Between two stages of a greased planetary gearbox, one part takes the torque from three planets and hands it to the next three.

- Datum: the end plane of the first planets, z = 0. The next planets run from 5.4 to 12.4 mm, and the next carrier begins at 12.6 mm.
- First planets: on hardened pins, 4 mm diameter, 12 mm long, at 11.55 mm radius, 120° apart. The pins are held in this part.
- Next planets: 18 teeth, module 0.7, 20° pressure angle, at 11.55 mm centre distance; the stage needs a 15-tooth sun.
- A 3 mm pin on the axis, which turns with the gearbox's output shaft, steadies the part.
- It turns inside ring-gear teeth with a 34.6 mm tip circle.
- Peak torque 1.82 N m; up to about 900 rpm.
- Needed: 80,000 a year.

Carrier and sun turn together, so I make them one piece and save a joint that would have to carry 1.82 N m in a 12 mm space. The shape is two straight levels, which a press forms directly in steel powder.

The plate is 31 mm in diameter and 5 mm thick. It has 0.2 mm to the planets on each side and 1.8 mm to the ring's teeth. The sun rises 7.2 mm from it, enough to cover the whole width of the next planets. At peak each mesh takes 1,820 / 5.25 / 3 = 116 N, or about 81 MPa at the tooth root. The teeth are hardened against wear.

The pin holes are reamed to 4 H7, which is 4.000 to 4.012 mm and what a stock reamer cuts, because pressing alone wouldn't hold that. A plain press fit, in holes 0.03 mm under size, would be too tight: hardened pins are ground 0.004 to 0.012 mm over 4 mm, so they would sit 0.034 to 0.042 mm tight. By the elastic sum that stretches the 1.95 mm rim beside each hole to over 700 MPa, while ordinary sintered steel yields at about 400 MPa and may crack. In the H7 holes the pins sit between 0.012 mm tight, at about 300 MPa, and 0.008 mm loose. So they go in with retaining compound, wiped clean before the planets go on. It holds the loose ones too, since straight teeth don't push them endwise. The centre hole is 3.1 mm and runs on its pin. It leaves 2.8 mm of metal under the sun's teeth.

The part in CadQuery (millimetres):

```python
"""Sun carrier."""

import math
import cadquery as cq

MODULE = 0.7
SUN = 15
PLANET = 18
PLANETS = 3
BACKLASH = 0.08
ORBIT = MODULE * (SUN + PLANET) / 2
GEAR_W, CARRIER_T, CARRIER_D, END_PLAY, PLANET_PIN, CENTRE_PIN = 7, 5, 31, 0.2, (4, 12), (3, 30)


def polar(r, degrees):
    return r * math.cos(math.radians(degrees)), r * math.sin(math.radians(degrees))


def gear(teeth, module, z=0.0, thin=BACKLASH, tip=1.0, root=1.25):
    """The outline of an involute gear at 20 degrees, with a tooth on +x; thin comes off each tooth."""
    pitch = module * teeth / 2
    base, top, low = pitch * math.cos(math.radians(20)), pitch + tip * module, pitch - root * module
    middle = (base + top) / 2

    def involute(r):
        return math.sqrt(max((r / base) ** 2 - 1, 0)) - math.acos(min(base / r, 1))

    def half(r):
        return math.degrees((math.pi * module / 2 - thin) / (2 * pitch) + involute(pitch) - involute(r))

    def at(r, side, n):
        return polar(r, 360 * n / teeth + side * half(r))

    outline = cq.Workplane("XY", origin=(0, 0, z)).moveTo(*at(low, -1, 0))
    for k in range(teeth):
        if k > 0:
            outline = outline.lineTo(*at(low, -1, k))
        outline = (
            outline.lineTo(*at(base, -1, k))
            .threePointArc(at(middle, -1, k), at(top, -1, k))
            .lineTo(*at(top, 1, k))
            .threePointArc(at(middle, 1, k), at(base, 1, k))
            .lineTo(*at(low, 1, k))
        )
    return outline.close()


def spaced(r, count, first=0):
    return [polar(r, first + 360 * k / count) for k in range(count)]


PLANET_AT = spaced(ORBIT, PLANETS)


def make_sun_carrier():
    """Planet carrier with the next stage's sun on its back. Here z = 0 is the plate's face, 0.2 mm beyond the end plane of the first planets."""
    return (
        cq.Workplane("XY")
        .circle(CARRIER_D / 2)
        .extrude(CARRIER_T)
        .union(gear(SUN, MODULE, CARRIER_T).extrude(GEAR_W + END_PLAY))
        .faces(">Z")
        .workplane(origin=(0, 0, 0))
        .hole(CENTRE_PIN[0] + 0.1)
        .pushPoints(PLANET_AT)
        .hole(PLANET_PIN[0])  # reamed to 4 H7; retaining compound holds the pins
    )


result = make_sun_carrier()
```
